A round hatch on top of an underwater vehicle's tail lets a hand reach the charging socket. Please design the frame that its cover closes on.

The datum is the hatch's centre. The skin is a 5 mm plastic shell round the hull's axis. Its outer radius is 232.5 mm up to 87 mm ahead of the centre; from there aft it falls along an arc of 3,200 mm radius. The opening is 130 mm across. The cover is 129 mm across and 5 mm thick, and must lie flush. Four countersunk M5 × 12 screws hold it, 55 mm from the centre at 45° to the hull's length, each square to the skin.

Leave 90 mm clear for the hand. Water stands on both sides, so there's no pressure on it, but someone may lean on the cover with 300 N. The cover comes off at every charge. Ten a year.

The frame has to follow a surface curved both ways, and only ten are needed, so it is laser-sintered in PA12 without tooling.

It is a ring under the shell, 154 mm outside and 110 mm inside, with its upper face 0.1 mm below the shell's inner surface for adhesive. The outer 12 mm are the bonding land. The inner 10 mm project into the opening as a ledge, and since the cover is as thick as the shell, it comes out flush.

The screws sit right at the ring's inner edge, where half of each hole would miss the material. Four round lugs of 9 mm radius surround them and still leave 92 mm clear across the diagonal. Plastic threads would wear out with a cover that is opened at every charge. The holes therefore take heat-set M5 inserts, 8 mm long, and the ring is 9 mm thick to hold them. Their holes are 6.4 mm across, as the usual M5 insert needs; 6 mm would be 0.4 mm too tight. If the chosen insert's maker gives another size, that one counts. The holes stand square to the skin, as the screws do.

The part in build123d (millimetres):

```python
"""Hatch frame. Bonded under the upper aft shell. A hand reaches through it to the charge port and to the plugs of the mast.

The origin is the nose tip, on the hull's axis; x runs aft and z up. The hatch's centre lies at x = 3052.
"""

import math
from typing import NamedTuple
from build123d import *

PITCH = {3: 0.5, 4: 0.7, 5: 0.8, 6: 1, 8: 1.25, 10: 1.5, 12: 1.75, 16: 1.5, 20: 1.5, 22: 1.5}  # ISO 261; fine from M16 on
DIAGONALS = (45, 135, 225, 315)


def sind(angle):
    return math.sin(math.radians(angle))


def cosd(angle):
    return math.cos(math.radians(angle))


def tand(angle):
    return math.tan(math.radians(angle))


def facing(point, way):
    """A place at point, with its z along way."""
    return Plane(origin=point, z_dir=way).location


def circle(radius, angles):
    return [(radius * cosd(a), radius * sind(a)) for a in angles]


class Holes(NamedTuple):
    """Like holes. Each place lies on the face, and its z points out of the work."""

    places: list
    d: float
    depth: float
    thread: float = 0  # tapped length
    sink: float = 0  # countersink diameter
    ream: bool = False
    lead: float = 0.3  # how far a curved face rises beside the place


HULL_R, SKIN = 232.5, 5
SKIN_R = HULL_R - SKIN
NOSE_ARCS = [(85, 90, 41), (500, 41, 19), (1200, 19, 7)]  # radius, slope at its start and at its end
NOSE_ARCS.append(((HULL_R - sum(r * (cosd(b) - cosd(a)) for r, a, b in NOSE_ARCS)) / (1 - cosd(7)), 7, 0))  # runs into the cylinder
TAPER_X, TAIL_ARCS = 2965, [(3200, 0, -12), (1000, -12, -26.2)]
HATCH_X = 3052
HATCH_D = 130
HATCH_LEDGE = 10
HATCH_T = 9
HATCH_SCREW_R = 55
INSERT_HOLE = 6.4  # for the usual heat-set M5 insert
LUG_R = 9
STRAP_GAP = 0.1


def chain(x, r, arcs):
    """Tangent arcs from (x, r) on, each as (centre, radius, slope at its start, at its end)."""
    for radius, a, b in arcs:
        centre = (x + radius * sind(a), r - radius * cosd(a))
        x, r = centre[0] - radius * sind(b), centre[1] + radius * cosd(b)
        yield centre, radius, a, b


MERIDIAN = [*chain(0, 0, NOSE_ARCS), *chain(TAPER_X, HULL_R, TAIL_ARCS)]


def skin(x, inset=0):
    """Radius and slope of the hull's outside at x, or of the surface that lies inset under it."""
    for (cx, cr), radius, a, b in MERIDIAN:
        if cx - (radius - inset) * sind(a) <= x <= cx - (radius - inset) * sind(b):
            slope = math.degrees(math.asin((cx - x) / (radius - inset)))
            return cr + (radius - inset) * cosd(slope), slope
    return HULL_R - inset, 0


def on_skin(x, angle, inset=0):
    """A place on the skin's normal at x, looking outward; angle counts from +y towards +z."""
    r, slope = skin(x)
    normal = Vector(-sind(slope), cosd(slope) * cosd(angle), cosd(slope) * sind(angle))
    return facing(Vector(x, r * cosd(angle), r * sind(angle)) - normal * inset, normal)


def hull_section(x0, x1, inset=0):
    """The hull's half section from x0 to x1, inset under the skin."""
    with BuildSketch() as section:
        with BuildLine():
            arcs = [CenterArc(centre, radius - inset, 90 + a, b - a) for centre, radius, a, b in MERIDIAN]
            Line(arcs[len(NOSE_ARCS) - 1] @ 1, arcs[len(NOSE_ARCS)] @ 0)
            end = arcs[-1] @ 1
            Polyline(end, (end.X + 20, end.Y - 20 * tand(-TAIL_ARCS[-1][2])), (end.X + 20, 0), (inset, 0))
        make_face()
        with Locations((x0, -1)):
            Rectangle(x1 - x0, 2 * HULL_R, align=Align.MIN, mode=Mode.INTERSECT)
    return section.sketch


def wall_section(x0, x1, inset=0, wall=SKIN):
    with BuildSketch() as section:
        add(hull_section(x0, x1, inset))
        add(hull_section(x0 - 1, x1 + 1, inset + wall), mode=Mode.SUBTRACT)
    return section.sketch


def hole_shape(holes):
    """One hole with its countersink, its thread at the major diameter, and the drill's point."""
    r, core = holes.d / 2, (holes.d - PITCH[holes.d] if holes.thread else holes.d) / 2
    mouth = [(holes.sink / 2 + holes.lead, holes.lead), (r, r - holes.sink / 2)] if holes.sink else [(r, holes.lead)]
    thread = [(r, -holes.thread), (core, -holes.thread)] if holes.thread else []
    with BuildPart() as hole:
        with BuildSketch(Plane.YZ):
            Polygon((0, holes.lead), (0, -holes.depth - core * tand(31)), (core, -holes.depth), *thread[::-1], *mouth[::-1], align=None)
        revolve(axis=Axis.Z)
    return hole.part


def drill(*patterns):
    """Puts the holes into the piece that is being built."""
    for holes in patterns:
        shape = hole_shape(holes)
        with Locations(*holes.places):
            add(shape, mode=Mode.SUBTRACT)


HATCH_SPOTS = [(HATCH_X + x, math.degrees(math.acos(y / SKIN_R))) for x, y in circle(HATCH_SCREW_R, DIAGONALS)]
HATCH_INSERTS = [on_skin(x, a, SKIN + STRAP_GAP) for x, a in HATCH_SPOTS]

with BuildPart() as frame:
    revolve(wall_section(HATCH_X - HATCH_D, HATCH_X + HATCH_D, SKIN + STRAP_GAP, HATCH_T), Axis.X, 180)
    with BuildSketch(Plane((HATCH_X, 0, 0))):
        Circle(HATCH_D / 2 + HATCH_LEDGE + 2)
        Circle(HATCH_D / 2 - HATCH_LEDGE, mode=Mode.SUBTRACT)
        with PolarLocations(HATCH_SCREW_R, len(DIAGONALS), DIAGONALS[0]):
            Circle(LUG_R)
    extrude(amount=HULL_R, mode=Mode.INTERSECT)
    drill(Holes(HATCH_INSERTS, INSERT_HOLE, HATCH_T + 1))

result = frame.part
```
